- One finger of a two-finger gripper for plastic sprues 4 to 10 mm thick. Two identical ones face each other, one turned by 180°; 600 a year.
- Datum: the jaw's pivot, up positive, in mm. The gripper's middle plane lies 12 to the side.
- Pivot pin 4 across. The jaws work in a slot 14.2 wide, whose roof is 43 above the pivot. Two M3 screw heads hang 3 below the roof, 13.5 to either side of the middle plane.
- A 4 mm cross pin on a piston rod moves in the middle plane, from 32 above the pivot (open) to 16 (shut), and drives both jaws. The rod's end, 4 thick, lies in the middle of the slot.
- The pin pushes with 150 N. Each jaw must open 13°, and grip alike on thin and thick sprues.
- Grip zone down to 44 below the pivot.
- Some 1.6 million grips a year on hot, sometimes glass-filled plastic.
- Users may screw on pads.

Even grip means that the jaw must turn in proportion to the pin's travel, so a straight slot will not do. The cam slot is an arc through points laid out at 13° per 16 mm. Each jaw then gets 75 N × 16 / 0.227 = 5.3 N m at any opening, or 120 N at the tip before friction.

The finger is 14 mm thick. Above the pivot, only a 4.9 mm tail remains on one side, so two identical jaws pass each other with the rod's end between them.

The gripping face leans 4°: the tips meet first on thin sprues, and the faces lie parallel at about 7 mm. Sharp teeth, 2 mm apart and 0.9 mm deep, bite into the plastic.

Pin and filler wear the slot and the teeth, so the jaw is 42CrMo4, milled and then hardened right through. The slot is 0.2 mm wider than the pin. Two M3 threads in the outer side take pads.

The part in CadQuery (millimetres):

```python
"""Jaw. The origin lies in the gripper's middle plane, level with the pivots; this jaw's pivot is at y = 12."""

import math
import cadquery as cq

POINT = math.tan(math.radians(20))  # a 140 degree drill's point, per mm of radius
PITCH = {3: 0.5, 4: 0.7, 5: 0.8, 6: 1, 8: 1.25, 10: 1.5, 12: 1.75}
JAW_RANGE = 13
GRIP_STROKE = 16
FINGER_T, FINGER_L, TONGUE_T = 14, 44, 4
PIVOT_Y = 12
PIN_D = 4
CROSS_PIN_H = 16
SERRATIONS, SERRATION_DEPTH, FACE_LEAN = range(-42, -13, 2), 0.9, 4  # the tips shut first, and the faces are parallel on a 6 to 7 mm sprue


def tap_drill(size):
    return round(size - PITCH[size] + 0.001, 1)


def tapped(point, size, depth):
    """The cutter for a blind thread from point along -y, drilled three pitches deeper."""
    drill_r, drill_depth = tap_drill(size) / 2, depth + 3 * PITCH[size]
    return (
        cq.Workplane("XY", origin=point)
        .polyline([
            (0, 0),
            (size / 2, 0),
            (size / 2, -depth),
            (drill_r, -depth),
            (drill_r, -drill_depth),
            (0, -drill_depth - drill_r * POINT),
        ])
        .close()
        .revolve(360, (0, 0), (0, 1))
    )


def plate(corners, x, thickness):
    """A plate from x upwards, inside corners (y, z) or (y, z, radius)."""
    body = cq.Workplane("YZ", origin=(x, 0, 0)).polyline([c[:2] for c in corners]).close().extrude(thickness)
    for corner in corners:
        if len(corner) > 2:
            y, z, radius = corner
            body = body.edges(cq.selectors.NearestToPointSelector((x + thickness / 2, y, z))).fillet(radius)
    return body


FINGER_GAP, PAD_SCREWS_Z, PIVOT_HOLE, CAM_SLOT_W = 0.3, (-25, -38), PIN_D + 0.1, PIN_D + 0.2


def cam_point(travel):
    """Where the cross pin lies in a jaw, as (y, z) from the middle between the pivots. The jaw turns evenly with the piston, so it presses as hard shut as open."""
    turn = math.radians(JAW_RANGE * travel / GRIP_STROKE)
    y, z = -PIVOT_Y, CROSS_PIN_H + travel
    return cq.Vector(
        PIVOT_Y + y * math.cos(turn) + z * math.sin(turn),
        z * math.cos(turn) - y * math.sin(turn),
        0,
    )


def jaw_face(z):
    return FINGER_GAP + (z + FINGER_L) * math.tan(math.radians(FACE_LEAN))


def cam_slot():
    """The cutter for the curved slot, from the middle plane outwards."""
    points = [cam_point(travel) for travel in (-0.3, GRIP_STROKE / 2, GRIP_STROKE + 0.3)]
    arc = cq.Edge.makeThreePointArc(*points)
    centre, half = arc.arcCenter(), CAM_SLOT_W / 2
    outer = [p + (p - centre).normalized() * half for p in points]
    inner = [p - (p - centre).normalized() * half for p in points]
    low_end = points[0] - arc.tangentAt(0) * half
    high_end = points[2] + arc.tangentAt(1) * half
    return (
        cq.Workplane("YZ")
        .moveTo(outer[0].x, outer[0].y)
        .threePointArc(outer[1], outer[2])
        .threePointArc(high_end, inner[2])
        .threePointArc(inner[1], inner[0])
        .threePointArc(low_end, outer[0])
        .close()
        .extrude(FINGER_T)
    )


top = cam_point(GRIP_STROKE)
jaw = plate(
    [(FINGER_GAP, -FINGER_L), (9, -FINGER_L, 2), (10, -9, 4), (PIVOT_Y + 5.5, -4, 5), (PIVOT_Y + 5.5, 6), (5, 6), (jaw_face(-9), -9)],
    -FINGER_T / 2,
    FINGER_T,
)
tail = plate(
    [(PIVOT_Y + 5.5, 6), (top.x + 5.5, top.y + 5, 5), (top.x - 3, top.y + 5, 4), (-7.5, CROSS_PIN_H - 2, 5), (5, 6)],
    TONGUE_T / 2 + 0.1,
    (FINGER_T - TONGUE_T) / 2 - 0.1,
)
jaw = jaw.union(tail).cut(cam_slot())

serrations = cq.Workplane("YZ")
for z in SERRATIONS:
    root, half = jaw_face(z) + SERRATION_DEPTH, SERRATION_DEPTH + 0.09
    serrations = serrations.polyline([(root, z), (root - half, z + half), (root - half, z - half)]).close()
jaw = jaw.cut(serrations.extrude(FINGER_T, both=True))

jaw = jaw.cut(cq.Workplane("YZ", origin=(-FINGER_T / 2, PIVOT_Y, 0)).circle(PIVOT_HOLE / 2).extrude(FINGER_T))
for z in PAD_SCREWS_Z:
    jaw = jaw.cut(tapped((0, 10, z), 3, 4.5))

result = jaw
```
